This is the tread for a toy's small front castor wheel, which rolls on wood, tile and laminate. It must grip, run quietly, and stay on without glue when a child twists it.

- Rim: 8.8 mm diameter, 3.4 mm wide, with a ridge round its middle 0.4 mm high and 1.4 mm wide at its foot.
- The wheel's axis should stand 6.0 to 6.2 mm above the floor.
- The wheel runs in an arch of 6.6 mm radius about that axis, between side walls that stand 2.4 mm from the wheel's middle at the arch's mouth and 2.3 mm at its top. The wheel can rise 0.08 mm on its pin, and shift 0.35 mm to either side before its hub meets a wall. The tread must not touch either.
- Load: about 1.6 N rolling; 50 N for a moment when someone leans on the toy.
- Speed: up to 540 rpm.
- Quantity: 100,000 a year, fitted by hand.

Grip without glue suggests an elastic ring stretched over the rim. TPE gives that and is injection moulded in short cycles, with no curing.

The bore is moulded 4% under the rim, at 8.45 mm, so the ring holds by its own tension yet can still be pushed on by hand. Tension alone would let a sideways twist walk it off, so a groove round the middle of the bore takes the rim's ridge.

Stretching moves the tread outward. A ring moulded at 12 mm grows to about 12.25 mm if its volume stays the same. The axis then stands at 6.1 mm, and the arch keeps 0.4 mm of clearance when the wheel has risen by its play on the pin.

The width equals the rim's, 3.4 mm, which leaves 0.7 mm to each side wall at the arch's mouth and 0.6 mm at its top. With the hub against a wall, 0.25 mm is left there, so the tread still runs free. Both outer edges are rounded by 0.85 mm, so the tread turns on the spot with less scrub as the castor swings.

The model, in FreeCAD:

```python
"""Front tyre."""

import math
import FreeCAD as App
import Part
from FreeCAD import Vector

TYRE_STRETCH, TYRE_RIDGE = 0.04, 0.4
CASTOR_D = 12
CASTOR_RIM = 8.8
CASTOR_TREAD = 3.4


def stud(at, d, z0, z1, draft=0.0):
    """A round of diameter d at z0, drawn to z1; a negative draft widens it."""
    base, axis, h = Vector(*at, z0), Vector(0, 0, z1 - z0), abs(z1 - z0)
    if draft:
        return Part.makeCone(d / 2, d / 2 - h * math.tan(math.radians(draft)), h, base, axis)
    return Part.makeCylinder(d / 2, h, base, axis)


def rim_ridge(d, middle):
    return [stud((0, 0), d + 2 * TYRE_RIDGE, middle, middle + way * 0.8, 30) for way in (1, -1)]


d = CASTOR_D
rim_d = CASTOR_RIM
middle = 0
width = CASTOR_TREAD

bore_d = rim_d * (1 - TYRE_STRETCH)
z0, z1 = middle - width / 2, middle + width / 2
tyre = stud((0, 0), d, z0, z1).cut(stud((0, 0), bore_d, z0, z1))
rims = [e for e in tyre.Edges if isinstance(e.Curve, Part.Circle) and abs(e.Curve.Radius - d / 2) < 1e-6]
tyre = tyre.makeFillet(width / 4, rims)
for ridge in rim_ridge(bore_d, middle):
    tyre = tyre.cut(ridge)

result = tyre
Part.show(result)
```
